- One side of a robot's tilting wrist. It takes the torque from the tilt reducer and passes it to the wrist's body.
- Datum: the tilt axis. y runs outward from the forearm's centre, z toward the tool.
- Reducer: turning face at y = 72, pilot 70, six M5 threads on a 52 circle. Its still case, 90 across, ends at y = 58 and needs a seal 90 x 100 x 7 round it.
- Wrist body: face at y = 48; M6 threads at x = ±40, z = 80 and 100; dowels of 6 at x = ±20, z = 76.
- Outside, on the axis: a water swivel with a pilot of 12 and two M4 screws 42 apart along x. Its pipe, 6.35 across, passes inward at z = 61.
- A clip for an air hose goes on the outside near z = 120.
- The forearm's head has a zero mark on its side at x = -54, y = 42, z = 0. The cheek needs one that lines up with it when the wrist is straight.
- Peak torque 107 Nm; spray; 100 a year.

The torque comes in round one centre and leaves 80 to 100 mm away, so the piece is a deep plate with two round ends of 55 mm radius. It is 32 mm thick. The inside is hollowed round the reducer in steps of 100, 94 and 70 mm: seal, clearance for the still case, and pilot.

That leaves an 8 mm web against the reducer's face. Six M5 screws share 107 / 0.026 = 4.1 kN there, under 0.7 kN each. The swivel is centred and screwed on the same web, so it sits true to the tilt axis. At the other end, the two dowels stand 40 mm apart and can take the torque alone, at 107 / 0.04 = 2.7 kN each; four M6 screws clamp.

The pipe's 7 mm hole lies outside the seal's bore, so it never meets grease. The cheek is milled from 6061 plate on both sides, with a 5 mm radius on the outer edge, and painted. The zero mark, 3 mm across, is drilled from the side in a third setting.

The part in CadQuery (millimetres):

```python
"""Drive cheek."""

import cadquery as cq

LEAD_IN = 0.5      # chamfer on shaft ends, spigots and seats
PITCH = {3: 0.5, 4: 0.7, 5: 0.8, 6: 1, 8: 1.25, 10: 1.5, 12: 1.75, 16: 2}
CLEAR = {3: 3.4, 4: 4.5, 5: 5.5, 6: 6.6, 8: 9, 10: 11, 12: 13.5, 16: 18}
HEAD = {3: 5.5, 4: 7, 5: 8.5, 6: 10, 8: 13, 10: 16, 12: 18, 16: 24}      # ISO 4762

J5_MITRE_BACK = 32
UNIT_FACE = 40
UNIT_OUTPUT_BOLTS = (52 / 2, 30, 360, 6)      # radius, start, sweep, count
J5_FACE = J5_MITRE_BACK + UNIT_FACE
WRIST_R = 55
WRIST_CENTRES_Z = 95
WRIST_IN = 48
WRIST_FAR = 80
CHEEK_EDGE = 5                    # radius
CHEEK_BOLTS, CHEEK_DOWELS = [(x, z) for x in (-40, 40) for z in (80, 100)], [(-20, 76), (20, 76)]
SWIVEL_PILOT = 12
SWIVEL_PITCH = 42
SWIVEL_SCREWS = [(s * SWIVEL_PITCH / 2, 0) for s in (-1, 1)]
PIPE_Z = 61
CLIP_REACH = 10
CLIP_AT = (-22, 120)              # x, z

THICKNESS = WRIST_FAR - WRIST_IN
WEB = WRIST_FAR - J5_FACE

# x and z are the axes of both planes; a positive extrusion runs toward -y
near = cq.Workplane("XZ", origin=(0, WRIST_IN, 0))
far = cq.Workplane("XZ", origin=(0, WRIST_FAR, 0))

cheek = (
    near.center(0, WRIST_CENTRES_Z / 2)
    .slot2D(WRIST_CENTRES_Z + 2 * WRIST_R, 2 * WRIST_R, 90)
    .extrude(-THICKNESS)
    .faces(">Y").edges().fillet(CHEEK_EDGE)
)

# Seats of H7, each with its lead-in
points, floor = [(0, WRIST_IN)], WRIST_IN
for d, end in [(100, WRIST_IN + 7), (94, J5_FACE - 3), (70, J5_FACE)]:
    points += [(d / 2 + LEAD_IN, floor), (d / 2, floor + LEAD_IN), (d / 2, end)]
    floor = end
points.append((0, floor))
seats = cq.Workplane("XY").polyline(points).close().revolve(360, (0, 0, 0), (0, 1, 0))
cheek = cheek.cut(seats)

# Screws of the unit's output, sunk in the far face
cheek = (
    cheek
    .cut(far.polarArray(*UNIT_OUTPUT_BOLTS).circle((HEAD[5] + 1.5) / 2).extrude(3))
    .cut(far.polarArray(*UNIT_OUTPUT_BOLTS).circle(CLEAR[5] / 2).extrude(WEB))
)

# Cheek bolts and dowels
cheek = (
    cheek
    .cut(far.pushPoints(CHEEK_BOLTS).circle((HEAD[6] + 1.5) / 2).extrude(18))
    .cut(far.pushPoints(CHEEK_BOLTS).circle(CLEAR[6] / 2).extrude(THICKNESS))
    .cut(near.pushPoints(CHEEK_DOWELS).circle(6 / 2).extrude(-9))
)

# Swivel screws and pilot, and the pipe's hole
cheek = (
    cheek
    .cut(far.pushPoints(SWIVEL_SCREWS).circle(4 / 2).extrude(WEB))
    .cut(far.circle(SWIVEL_PILOT / 2).extrude(WEB))
    .cut(far.pushPoints([(0, PIPE_Z)]).circle(7 / 2).extrude(THICKNESS))
)

# Tapped hole of the clip, with its tapping drill below the thread
clip_hole = [(CLIP_AT[0] + CLIP_REACH, CLIP_AT[1])]
cheek = (
    cheek
    .cut(far.pushPoints(clip_hole).circle(4 / 2).extrude(10))
    .cut(far.pushPoints(clip_hole).circle(round(4 - PITCH[4], 1) / 2).extrude(10 + 2 * PITCH[4]))
)

# Zero mark
cheek_mark = cq.Workplane("YZ", origin=(-WRIST_R, WRIST_IN + 4, 0)).circle(3 / 2).extrude(1.5)
cheek = cheek.cut(cheek_mark)

result = cheek
```
